A forefinger presses this button on the top edge of a toy remote, and it works a small side-push switch inside: 2.2 N, 0.25 mm of travel. Measured from the case's outer rim at the button's centre, the rim curves at a radius of 28.6 mm, the wall is 2 mm thick, and the window, split at mid-height between two shells that close over the button, is 20 x 7.4 mm with 2.2 mm corners; the switch's plunger, 2.6 x 0.9 mm, ends 5.9 mm inside at mid-height, and the circuit board's top lies 0.8 mm below that level, its edge 6.4 mm inside. It must not fall out or jam, and 200,000 a year are needed.

Because the shells close over the window, the button can be one rigid piece with ears wider than its hole, laid in at assembly. It needs no spring, since the switch returns it.

The button is 19.6 x 7 mm at its inner end and, with 0.6 degrees of draft, about 19.5 x 6.85 mm at its face, which follows the rim's curve, 1.4 mm proud, so the finger finds it and 0.25 mm of travel never sinks it. Its sides clear the window by about 0.2 mm.

The ears are 1 mm thick and pass the button's ends by 1.3 mm. They sit 0.6 mm behind the wall, and only from 0.3 mm below mid-height to 1.5 mm above, which keeps them 0.5 mm off the board. The button's sides reach below the board's top, but at most 5.6 mm inside, 0.8 mm short of its edge. A stem about 3 x 1.3 mm at its root reaches in the 5.9 mm to the plunger.

It is injection moulded in ABS like many hand-worn keys, and hollowed to 1.2 mm sides and a 1.5 mm face against sink marks. As drawn, the stem can still leave one in the middle of the face: its root is 1.3 / 1.5 = 87% of the face's thickness, where about 60% is usual. Before the mould is cut, the root should come down from 1.3 to 0.9 mm; the tip is then about 0.8 mm thick, and the switch's 2.2 N load it with only 1 MPa.

The model, in CadQuery:

```python
"""Shoulder button. Its origin lies on the case's rim, y points outward."""

import cadquery as cq

DRAFT = 1
SHOULDER_KEY_SIZE = (19.6, 7)
SHOULDER_R = 28.6
SHOULDER_PROUD = 1.4
SHOULDER_EAR_R, SHOULDER_REACH = 26, 5.9


def shoulder_prism(grow=0.0, y0=-6, y1=3, draft=0.0):
    """The section of a shoulder button, along the way it is pressed."""
    section = (
        cq.Sketch()
        .rect(SHOULDER_KEY_SIZE[1] + 2 * grow, SHOULDER_KEY_SIZE[0] + 2 * grow)
        .vertices()
        .fillet(2 + grow)
    )
    return cq.Workplane("ZX", origin=(0, y0, 0)).placeSketch(section).extrude(y1 - y0, taper=draft)


def drum(radius):
    """A cylinder that follows the case's rim at a shoulder button."""
    return cq.Workplane("XY", origin=(0, -SHOULDER_R, -20)).circle(radius).extrude(40)


face, flange = SHOULDER_R + SHOULDER_PROUD, SHOULDER_EAR_R

# ears behind the wall, clear of the board
ears = (
    cq.Workplane("XY", origin=(0, 0, -0.3))
    .rect(SHOULDER_KEY_SIZE[0] + 2.6, 16)
    .extrude(1.8)
    .intersect(drum(flange))
)

# it presses the key
stem = (
    cq.Workplane("XZ", origin=(0, SHOULDER_PROUD - 1, 0))
    .rect(3, 1.3)
    .extrude(SHOULDER_PROUD - 1 + SHOULDER_REACH, taper=0.6)
)

result = (
    shoulder_prism(draft=0.6)
    .intersect(drum(face))
    .union(ears)
    .cut(drum(flange - 1))
    .cut(shoulder_prism(-1.2, draft=DRAFT).intersect(drum(face - 1.5)))
    .union(stem)
)
```
